The nose of our 200 km/h drone houses camera and 9 W video transmitter and is often first to hit something. Stations count forward; X is sideways, Y towards the hatch.

- Outside radius: 38.7 at station 200, 33.5 at 230, 24.4 at 260, 14.2 at 280, 0 at 291. Rear seam at 187.
- Body: a spigot of radius 36, 8 long, enters you. Key 4 wide, 0.8 high, at +Y. M3 threads at station 193, at -20°, -90° and -160° from X, in bosses that stand 0.2 proud of the spigot and reach station 197.
- Equipment tray: M3 from behind at (±29.5, -7), seat at station 203.5; a threaded post, 8 across and square to the skin, which ends 3.6 under the belly's skin at 246.
- Clear cover, +Y side, 2 thick: stations 205 to 274.5, narrowing from 49 to 21.5, corners R6 behind and R4 in front; M2 at 208.5 and 271.
- Clear dome, 1 thick, from station 285. The 12 mm lens looks through it.

Bring ram air to the transmitter's underside, at station 214 on the axis. 100 a year.

PA12 takes the knocks, and powder printing leaves no coarse steps on the round tip. The wall is 2 mm.

Cooling comes through two 8 mm ducts in the belly at station 268, 9.5 mm either side of the middle. They lie 12° off the body's axis, but their mouths are flush with the sloping skin, so they catch only part of the ram pressure. Carrying the heat away takes little: air at 7.5 m/s in the ducts takes up 9 W if all of it warms by 10 K, and its speed head is 34 Pa, against 1850 Pa of full ram pressure at 200 km/h. The ducts point under the camera towards the transmitter; their axes pass about 7 mm below its underside, and the jets reach it as they widen. Part of the air thus passes it by, and the sum doesn't show how hot the transmitter runs: that is still to be measured in flight, at its full 9 W.

The rear socket leaves 0.3 mm round the spigot, and 0.1 mm at its three bosses. Its rim is thickened, so that the flat screw seats keep a whole wall beneath them. Two lugs, 7 mm long, take the tray's inserts, and a pad on the belly has a countersunk hole for the post's screw.

The cover lies flush on a 2 mm ledge, with a tab for an M2 insert at each end. At the tip the skin steps in by 1 mm, so that the dome laps over it, and a 13 mm hole clears the lens.

CAD program (CadQuery, mm):

```python
"""Nose shell."""

import math
import cadquery as cq

FORE = [(-30, 21.2), (-6, 25.4), (24, 30.2), (60, 34.6), (100, 38.2), (140, 40), (170, 40.2),
        (200, 38.7), (230, 33.5), (260, 24.4), (280, 14.2), (291, 0)]  # station, radius
OUTSIDE = 50  # a radius clear of the whole body
WALL = 2
FIT = 0.3  # clearance a side between prints
LEAD_IN = 0.5
NOSE_SEAM = 187
SPIGOT_L = 8
NOSE_SPIGOT_R = 36
KEY_W, KEY_H = 4, 0.8  # clocks the nose seam
SEAM_SCREWS = (-20, -90, -160)  # degrees from X, all on the belly side
SEAM_SCREW_Z, SEAM_TAB_L = 6, 10  # from the seam; the bosses run on past the ring
SEAM_SEAT_D = 6.2  # flat seat of a button head, with a whole wall under it
BOSS_D = 8
M3_CLEAR = 3.4
M3_INSERT_D = 4
M2_INSERT_D = 3
M3_SINK_D, SINK_BELOW = 6.72, 0.3  # ISO 10642 heads
PANE_T = 2
SIDE_LIP = 2
LIP_T = 2
HATCH_BOSS_D, HATCH_BOSS_L = 6, 4
COVER_REAR, COVER_FRONT = (205, 49), (274.5, 21.5)  # station, width
COVER_REAR_R, COVER_FRONT_R = 6, 4
COVER_SCREWS, COVER_TAB_L = (COVER_REAR[0] + 3.5, COVER_FRONT[0] - 3.5), 8  # the cover comes off for the recording card
RIM_W = 3  # of the thick rim at each end of an opening
COVER_RIM_X = 4
DOME_Z, DOME_T = 285, 1
APERTURE_D = 13
INLET_X, INLET_Z, INLET_D, INLET_ANGLE = 9.5, 268, 8, 12  # two ram-air ducts on the belly side, which face the flight path
DUCT_L, DUCT_WALL = 12, 1  # they aim under the camera and just below the nose tray's vent, which lies under the transmitter
DECK_EAR_X, DECK_EAR_Y, DECK_EAR_Z, DECK_EAR_T = 29.5, -7, 200.5, 3
LUG_W, LUG_L, LUG_HOLE_L = 12, 7, 6  # in the nose shell, for the tray's ears
POST_Z, POST_PAD_D, POST_PAD_T = 246, 12, 3.6  # props the tray behind the camera
LENS_L = 20
SIDES = (1, -1)

OUTLINE = [cq.Vector(r, z) for z, r in FORE]
ENDS = [OUTLINE[1] - OUTLINE[0], cq.Vector(-1, 0)]  # tangents of the outline
MERIDIAN = cq.Edge.makeSpline(OUTLINE, ENDS)


def polar(radius, degrees):
    return radius * math.cos(math.radians(degrees)), radius * math.sin(math.radians(degrees))


def meridian(depth=0):
    """Points of the fore body's outline as (radius, station), on the skin or at a depth under it."""
    if not depth:
        return OUTLINE
    inner = []
    for k in range(31):
        s = math.sin(math.pi / 2 * k / 30)
        point, tangent = MERIDIAN.positionAt(s), MERIDIAN.tangentAt(s)
        inner.append(point + cq.Vector(-tangent.y, tangent.x) * depth)
    return [*inner[:-1], cq.Vector(0, inner[-1].y)]


def on_skin(station):
    """Radius of the fore body at a station, and the slope of its skin in degrees."""
    low, high = 0.0, 1.0
    for _ in range(30):
        middle = (low + high) / 2
        low, high = (middle, high) if MERIDIAN.positionAt(middle).y < station else (low, middle)
    tangent = MERIDIAN.tangentAt(low)
    return MERIDIAN.positionAt(low).x, math.degrees(math.atan2(tangent.x, tangent.y))


def skin(depth=0):
    """The solid of revolution that lies a depth under the skin."""
    points = meridian(depth)
    return (
        cq.Workplane(cq.Plane((0, 0, 0), (0, -1, 0), (-1, 0, 0)))
        .spline(points, tangents=ENDS)
        .lineTo(0, points[0].y)
        .close()
        .revolve(360, (0, 0), (0, 1))
    )


def turned(*outline):
    """A solid of revolution about Z from (radius, station) corners."""
    return cq.Workplane("YZ").polyline(outline).close().revolve(360, (0, 0), (0, 1))


def plan(height=0):
    """A plane that faces the hatch side; its x runs along the body and its y along X."""
    return cq.Plane((0, height, 0), (0, 0, 1), (0, 1, 0))


def radial(station, degrees, radius):
    """A plane on the body's side whose z points outward and whose x points to the nose."""
    return cq.Plane((*polar(radius, degrees), station), (0, 0, 1), (*polar(1, degrees), 0))


def on_crown(station):
    """A plane on the hatch side's middle line, tangent to the skin."""
    radius, slope = on_skin(station)
    return cq.Plane((0, radius, station), (1, 0, 0), (0, *polar(1, -slope)))


def on_belly(station):
    """A plane on the belly's middle line, tangent to the skin."""
    radius, slope = on_skin(station)
    return cq.Plane((0, -radius, station), (1, 0, 0), (0, *polar(1, 180 + slope)))


def seam_screw_seats(seam, radius):
    return [radial(seam + SEAM_SCREW_Z, a, radius + FIT + WALL) for a in SEAM_SCREWS]


def inlets(radius):
    """Two cylinders along the air ducts, centred on their mouths."""
    belly = -math.sqrt(on_skin(INLET_Z)[0] ** 2 - INLET_X ** 2)
    mouth = cq.Plane((INLET_X, belly, INLET_Z), (1, 0, 0), (0, *polar(1, INLET_ANGLE - 90)))
    return cq.Workplane(mouth).circle(radius).extrude(DUCT_L, both=True).mirror("YZ", (0, 0, 0), union=True)


DECK_SCREWS = [(DECK_EAR_X, DECK_EAR_Y), (-DECK_EAR_X, DECK_EAR_Y)]


def socket_land(seam, radius):
    """The thick rim of a socket, which runs out into the wall."""
    bore, end = radius + FIT, seam + SEAM_TAB_L + 1
    land = turned((bore, seam), (bore + 5, seam), (bore + 5, end + 5), (bore, end))
    return land.intersect(skin(WALL / 2))


def socket_cuts(seam, radius):
    """Lead-in, screw holes and flat seats of a socket."""
    bore = radius + FIT
    cuts = turned((0, seam - 1), (bore + LEAD_IN + 1, seam - 1), (bore - 0.5, seam + LEAD_IN + 0.5), (0, seam + LEAD_IN + 0.5))
    for plane in seam_screw_seats(seam, radius):
        cuts = cuts.union(cq.Workplane(plane).circle(SEAM_SEAT_D / 2).extrude(2 * WALL))
        cuts = cuts.union(cq.Workplane(plane).circle(M3_CLEAR / 2).extrude(-2 * WALL))
    return cuts


def countersink():
    """Seat and hole for an ISO 10642 M3 screw whose head lies on z = 0."""
    sink, hole = M3_SINK_D / 2, M3_CLEAR / 2
    return turned((0, 2), (sink, 2), (sink, 0), (hole, hole - sink), (hole, -5), (0, -5))


def cover_patch(grow):
    """The hatch side of the body within the cover's outline, grown by an amount."""
    (z0, w0), (z1, w1) = COVER_REAR, COVER_FRONT
    return (
        cq.Workplane(plan(1))
        .polyline([(z0, -w0 / 2), (z1, -w1 / 2), (z1, w1 / 2), (z0, w0 / 2)])
        .close()
        .offset2D(grow, "intersection")
        .extrude(OUTSIDE)
        .edges("|Y").edges("<Z").fillet(COVER_REAR_R + grow)
        .edges("|Y").edges(">Z").fillet(COVER_FRONT_R + grow)
    )


def thick_rim(rear, front, foot):
    """The thicker wall round an opening, between two stations and two flanks at 45 degrees."""
    return (
        cq.Workplane("XY", origin=(0, 0, rear - RIM_W))
        .polyline([(-foot, 0), (foot, 0), (foot + OUTSIDE, OUTSIDE), (-foot - OUTSIDE, OUTSIDE)])
        .close()
        .extrude(front - rear + 2 * RIM_W)
        .intersect(skin(WALL / 2))
        .cut(skin(PANE_T + LIP_T))
    )


seat = DECK_EAR_Z + DECK_EAR_T
lugs = (  # carry the nose tray
    cq.Workplane("XY", origin=(0, 0, seat))
    .pushPoints([(side * (DECK_EAR_X + (LUG_W - BOSS_D) / 2), DECK_EAR_Y) for side in SIDES])
    .box(LUG_W, BOSS_D, LUG_L, centered=(True, True, False))
    .intersect(skin(WALL / 2))
)
ducts = inlets(INLET_D / 2 + DUCT_WALL).intersect(skin(WALL / 2))
rebate = (  # the dome laps over the tip
    cq.Workplane("XY", origin=(0, 0, DOME_Z - FIT))
    .circle(OUTSIDE)
    .extrude(OUTSIDE)
    .cut(skin(DOME_T))
)

nose = (
    cq.Workplane("XY", origin=(0, 0, NOSE_SEAM))
    .circle(OUTSIDE)
    .extrude(3 * OUTSIDE)
    .intersect(skin())
    .cut(skin(WALL))
    .union(thick_rim(COVER_REAR[0], COVER_FRONT[0], COVER_RIM_X))
    .union(socket_land(NOSE_SEAM, NOSE_SPIGOT_R))
    .union(lugs)
    .union(ducts)
)

# seat of the nose tray's post
pad = cq.Workplane(on_belly(POST_Z)).workplane(offset=-POST_PAD_T)
nose = nose.union(pad.circle(POST_PAD_D / 2).extrude(POST_PAD_T - WALL / 2))
head = cq.Workplane(on_belly(POST_Z)).workplane(offset=-SINK_BELOW)
nose = nose.cut(cq.Workplane(obj=countersink().val().moved(cq.Location(head.plane))))

nose = nose.cut(cover_patch(-SIDE_LIP))
for side, z in zip(SIDES, COVER_SCREWS):  # tabs for the cover's inserts
    nose = nose.union(
        cq.Workplane(on_crown(z))
        .workplane(offset=0.5 - PANE_T)
        .center(0, side * (COVER_TAB_L - HATCH_BOSS_D) / 2)
        .slot2D(COVER_TAB_L, HATCH_BOSS_D, 90)
        .extrude(-HATCH_BOSS_L - 0.5)
    )
nose = nose.cut(cover_patch(FIT).cut(skin(PANE_T)))
for z in COVER_SCREWS:
    nose = nose.cut(cq.Workplane(on_crown(z)).circle(M2_INSERT_D / 2).extrude(-(PANE_T + HATCH_BOSS_L + 1)))

aperture = cq.Workplane("XY", origin=(0, 0, DOME_Z)).circle(APERTURE_D / 2).extrude(LENS_L / 2, both=True)
deck_holes = (
    cq.Workplane("XY", origin=(0, 0, seat))
    .pushPoints(DECK_SCREWS)
    .circle(M3_INSERT_D / 2)
    .extrude(LUG_HOLE_L)
)
keyway = (
    cq.Workplane("XY", origin=(0, NOSE_SPIGOT_R, NOSE_SEAM - 1))
    .box(KEY_W + 2 * FIT, 2 * (KEY_H + FIT), SPIGOT_L, centered=(True, True, False))
)
nose = (
    nose.cut(aperture)
    .cut(rebate)
    .cut(inlets(INLET_D / 2))
    .cut(deck_holes)
    .cut(socket_cuts(NOSE_SEAM, NOSE_SPIGOT_R))
    .cut(keyway)
)

result = nose
```
